A corrugated conduit, 28.5 mm across, carries an air hose along a robot's upper arm. At its lower end the hose leaves it in a free loop to the shoulder. The conduit must be led out of its lowest clamp and turned by 45° toward the shoulder, and kept in that line while the arm swings. It shouldn't bend tighter than a 57 mm radius. The clamp's bore has a seat 33.7 mm across and 10 mm deep at its end, and closes on whatever lies there. Loads are only hose pull and knocks, but people may touch the piece. 800 a year, indoors at 0 to 50 °C.

What's needed is a stiff, smooth sleeve with one bend, so I bend a piece of tube. The clamp's 33.7 mm seat is the size of one-inch pipe. With a 1.5 mm wall the bore is 30.7 mm, and the conduit slides in with about 1 mm to spare all round.

The bend has a 68 mm radius on its middle line, gentler than the 57 mm that the conduit asks for. A straight leg of 77 mm comes before it, of which 10 mm sit in the clamp, and one of 51 mm follows. The conduit lines the guide up to its mouth, so the hose never rubs on metal.

6061 keeps it light on a moving arm, and black anodising protects it. At this radius the outer side stretches by 16.85 / 68 = 25%, too much for the T6 state, so the tube is bent soft and hardened afterwards.

People may touch the open mouth, and square edges on a 1.5 mm wall can cut a hand. Both are therefore rounded to 0.5 mm, inside and out, before the tube is anodised. That leaves 0.5 mm of flat rim between them.

The part in build123d (millimetres):

```python
"""Conduit guide. It is held in the lowest clamp, and the conduit lines it up to its mouth.

Z = 0 is the middle of the clamp, which is 30 long, and Z points out of the clamp's lower end.
"""

from build123d import *

HOLDER_LENGTH = 30


class CUFF:  # the clamp's seat
    shank_d = 33.7
    seat = 10


class GUIDE:  # 1 inch pipe over the conduit's lower end, which turns it toward the shoulder
    wall = 1.5
    straight = 82
    radius = 68
    bend = 45
    end = 51
    edge = 0.5


CUFF_FROM = HOLDER_LENGTH / 2 - CUFF.seat


def guide_bend(share):
    return Pos(GUIDE.radius, 0, GUIDE.straight) * Rot(0, share * GUIDE.bend, 0) * Pos(-GUIDE.radius, 0)


with BuildSketch() as section:
    Circle(CUFF.shank_d / 2)
    Circle(CUFF.shank_d / 2 - GUIDE.wall, mode=Mode.SUBTRACT)
with BuildPart() as guide:
    extrude(guide_bend(0) * section.sketch, amount=CUFF_FROM - GUIDE.straight)
    revolve(guide_bend(0) * section.sketch, Axis((GUIDE.radius, 0, GUIDE.straight), (0, 1, 0)), GUIDE.bend)
    extrude(guide_bend(1) * section.sketch, amount=GUIDE.end)
    fillet(guide.faces().filter_by(GeomType.PLANE).sort_by(Axis.Z)[-1].edges(), GUIDE.edge)  # the open mouth, which hands may touch

result = guide.part
```
